The door of a nitrogen dry cabinet needs a stiff front frame that shows the contents through a clear pane behind it and spreads the pull of a single latch round a hollow seal, 431 x 292 mm outside, which pushes back with 0.13 N/mm and may lose at most 0.9 mm of its 3 mm squeeze. From the hinge pin's axis and the door's mid-height, M4 hinge studs sit 30.5 mm across at 87.75 and 112.25 mm above and below, latch studs 406 and 420 mm across at mid-height, and the seal runs from 13 to 444 mm across. Hinges and latch seat on a plane 12 mm ahead of the cabinet's acrylic front, which the frame must not touch; there is room from 5.2 to 448 mm across, 161 mm up to a display and 154 mm down to the bench, for 300 a year, wiped with water and detergent.

One latch at mid-height has to keep the seal pressed at the corners 146 mm away, so stiffness decides this part. It is 1.5 mm 304 sheet, laser-cut and folded, which needs no tool of its own and withstands washing.

A flat strip 60 mm wide on the latch side would bow at its ends by 0.13 x 146⁴ / (8 x 3.4 million) = 2.2 mm, and only 0.9 is allowed. With the edge folded into a rim 10.5 mm deep, its stiffness rises to about 86 million N mm² and the bow falls to 0.09 mm, or 0.4 with the top and bottom edges' 28 N each. The top and bottom edges, 38 mm wide with the same rim, give most: 5 x 0.13 x 431⁴ / (384 x 80 million) = 0.73 mm halfway, which with half of the 0.4 makes 0.94 at the seal's full push. Having lost some 0.5 of its 3 mm on average, the seal pushes a sixth less, which leaves 0.8 mm: within the 0.9, but with little to spare. The rim ends 1.5 mm short of the acrylic.

The frame measures 441 x 298 mm, with 0.5 mm seams between its rims. The 329 x 222 mm opening leaves 51.5 mm of sheet for the hinges and 60.5 for the latch.

The part in CadQuery (millimetres):

```python
"""Door frame.

The origin is the middle of its front face: x away from the hinges, y up, z out of the door.
The hinge pin's axis lies at x = -226.5, z = -15.
SIGHT_X, NUT_X and LATCH_X count from the seal's middle, which lies at x = 2.
"""

import cadquery as cq

M4_CLOSE = 4.2
DOOR_W = 441
DOOR_H = 298
DOOR_X = -2
DOOR_RIM = 10.5
STEEL = 1.5
CORNER_SEAM = 0.5
LONG_RIM = DOOR_W - 2 * (STEEL + CORNER_SEAM)
SIGHT_W, SIGHT_H, SIGHT_X = 329, 222, -6.5
HINGE_PITCH = 200
HINGE_SCREW_PITCH = 24.5
NUT_X = -198
LATCH_X = 211.5
LATCH_SCREWS = (-34, -20)


def pair(pitch, middle=0):
    return [middle - pitch / 2, middle + pitch / 2]


HINGE_SCREWS = [z for middle in pair(HINGE_PITCH) for z in pair(HINGE_SCREW_PITCH, middle)]
DOOR_SCREWS = [(NUT_X, z) for z in HINGE_SCREWS] + [(LATCH_X + x, 0) for x in LATCH_SCREWS]


def channel(width, length, depth, t):
    """A folded U along Y: its back on z = 0, its legs down, inside radius t."""
    base = cq.Workplane("XY", origin=(0, 0, -depth))
    low = (True, True, False)
    inside = base.box(width - 2 * t, length, depth - t, centered=low).edges(">Z and |Y").fillet(t)
    return base.box(width, length, depth, centered=low).edges(">Z and |Y").fillet(2 * t).cut(inside)


def shifted(places, dx, dy):
    return [(x + dx, y + dy) for x, y in places]


def folded(across, along, rim):
    """A channel whose legs run on to the length of the rim."""
    legs = (
        cq.Workplane("XY", origin=(0, 0, -DOOR_RIM))
        .rarray(across - STEEL, 1, 2, 1)
        .rect(STEEL, rim)
        .extrude(DOOR_RIM - 2 * STEEL)
    )
    return channel(across, along - 4 * STEEL, DOOR_RIM, STEEL).union(legs)


sight = (
    cq.Workplane("XY")
    .center(SIGHT_X - DOOR_X, 0)
    .rect(SIGHT_W, SIGHT_H)
    .extrude(-STEEL)
    .edges("|Z")
    .fillet(1)
)
screws = (
    cq.Workplane("XY")
    .pushPoints(shifted(DOOR_SCREWS, -DOOR_X, 0))
    .circle(M4_CLOSE / 2)
    .extrude(-STEEL)
)

result = (
    folded(DOOR_W, DOOR_H, DOOR_H)
    .union(folded(DOOR_H, DOOR_W, LONG_RIM).rotate((0, 0, 0), (0, 0, 1), 90))
    .cut(sight)
    .cut(screws)
)
```
